Three bulkhead sockets bring a cabinet's cables onto a telescope's base, and this part holds them off the outer side of a 76 mm square steel beam. Two have M23 threads, 30 mm flanges and panel nuts 27 mm across flats; the third has an M16 thread, a 23 mm flange and a 19 mm nut. All point along the beam, and their plugs must pass the end of a cross beam, so every socket's centre stands at least 50 mm off the beam's face, while nothing may reach out more than 120 mm. Hands push the plugs with up to 100 N, the sockets' shells earth the frame, and it all stands outdoors in dew and ash. We need five a year.

A flat plate set edge-on to the beam does the whole job, so it is laser-cut from 4 mm S235 and welded on. It is 72 mm high, to fit the 76 mm face, and 104 mm long.

The two M23 holes sit 56 mm off the beam and 34 mm apart, which leaves 4 mm between the flanges. The third hole sits between and beyond them, at 88 mm. Each hole is 0.3 mm over its thread.

A 100 N push on the outermost socket bends the root with 100 x 88 / (72 x 4² / 6) = 46 MPa. Across the pair of large holes only 25.4 mm of plate is left, and there it is 100 x 32 / (25.4 x 4² / 6) = 47 MPa. Both are far below 235 MPa. The paint is masked under the sockets, so that their shells touch bare steel. That steel gets a smear of petroleum jelly before the sockets are screwed on, or the dew would rust it and spoil the earth contact.

The part in OpenSCAD (millimetres):

```openscad
// Socket plate, centred on x = y = 0: its edge at x = -52 is welded to the beam, and +x points away from the beam.

$fn = 96;

eps = 0.01;

drive_socket_d = 23;   // M23 17
signal_socket_d = 16;  // M12 8

socket_plate = [104, 72];
socket_plate_t = 4;
corner_r = 2;
sockets = [[4, 17], [4, -17]];
signal_at = [36, 0];

module socket_plate_outline() {
    difference() {
        offset(r = corner_r)
            square([socket_plate.x - 2 * corner_r, socket_plate.y - 2 * corner_r], center = true);
        for (at = sockets)
            translate(at) circle(d = drive_socket_d + 0.3);
        translate(signal_at) circle(d = signal_socket_d + 0.3);
    }
}

linear_extrude(height = socket_plate_t)
    socket_plate_outline();
```
